A loudspeaker driver drops into a steel collar from the front and must be locked there, yet come out for service. Depths run forward from the front face of the driver's flange.

Requirements:
- Collar bore 50.4 mm, wall 0.91 mm. Two opposite slots, 15 mm long, run from 1.2 mm forward to 0.3 mm behind the flange face.
- The flange is 49.9 mm across. Keep clear of a rubber part inside 47.6 mm.
- A grille skirt, 48.8 to 50 mm across, rests on this part 1.2 mm forward.
- Stop a 50 N push toward the front, and keep a rubber seal behind the driver squeezed.
- Nothing may stand out beyond the collar's outer face, where pads are stuck.
- Damp rooms. 30,000 a year.

The space is a ring 1.2 mm deep and 1.4 mm wide, too small for screws. A single round wire of 1.2 mm fills the depth between flange and grille. It is 301 stainless spring steel, which needs no plating in damp rooms, bent in one plane on a CNC wire former.

Two lobes stand 0.8 mm out of the circle and into the slots, just short of the collar's 0.91 mm wall. Each lobe with its flanks is 14 mm long, so it drops into a 15 mm slot with a little play.

A 24° gap, about 10 mm of arc, lets the ring close by the 1.6 mm that the lobes need to pass the bore. It is formed slightly open, so it presses outward. The seal, squeezed by 20% over about 77 mm² of the collar's rear lip, pushes forward too, at roughly 0.8 MPa or 60 N, so the lobes hold 110 N in all. That gives four sheared sections 110 / (4 × 1.13) = 24 MPa. Bending is the greater: each section's 27.5 N comes from the flange's edge, some 3 mm from the lobe's middle, and 27.5 × 3 / 0.17 = 485 MPa. Spring-hard 301 yields above 1000 MPa, so it holds.

The model, in CadQuery:

```python
"""Retaining ring, drawn as fitted; it is formed with a gap of 30 degrees.

z = 0 is the middle of the wire, 0.6 mm forward of the flange's front face.
"""

from math import acos, cos, degrees, radians, sin
import cadquery as cq

SHEET = 0.91
COLLAR_R = 26.1
BORE_R = COLLAR_R - SHEET
CLIP_D = 1.2
CLIP_GAP = 24
CLIP_R = BORE_R - CLIP_D / 2
LOBE_H, LOBE_R = 0.8, 6
LOBE_X = CLIP_R - LOBE_R + LOBE_H
LOBE_ANGLE = degrees(acos((CLIP_R - LOBE_R) / LOBE_X))


def polar(r, angle, x=0):
    """The point at a radius and an angle about (x, 0)."""
    return x + r * cos(radians(angle)), r * sin(radians(angle))


def clip_line():
    """The retaining ring from one end to the other: a straight flank lies between two arcs."""
    start = CLIP_GAP / 2 - 90
    middle = (start - LOBE_ANGLE) / 2
    return (
        cq.Workplane("XY")
        .moveTo(*polar(CLIP_R, start))
        .threePointArc(polar(CLIP_R, middle), polar(CLIP_R, -LOBE_ANGLE))
        .lineTo(*polar(LOBE_R, -LOBE_ANGLE, LOBE_X))
        .threePointArc((LOBE_X + LOBE_R, 0), polar(LOBE_R, LOBE_ANGLE, LOBE_X))
        .lineTo(*polar(CLIP_R, LOBE_ANGLE))
        .threePointArc((0, CLIP_R), polar(CLIP_R, 180 - LOBE_ANGLE))
        .lineTo(*polar(LOBE_R, 180 - LOBE_ANGLE, -LOBE_X))
        .threePointArc((-LOBE_X - LOBE_R, 0), polar(LOBE_R, 180 + LOBE_ANGLE, -LOBE_X))
        .lineTo(*polar(CLIP_R, 180 + LOBE_ANGLE))
        .threePointArc(polar(CLIP_R, 180 - middle), polar(CLIP_R, 180 - start))
    )


end_plane = cq.Plane(
    origin=(*polar(CLIP_R, CLIP_GAP / 2 - 90), 0),
    xDir=(0, 0, 1),
    normal=(*polar(1, CLIP_GAP / 2), 0),
)
result = cq.Workplane(end_plane).circle(CLIP_D / 2).sweep(clip_line())
```
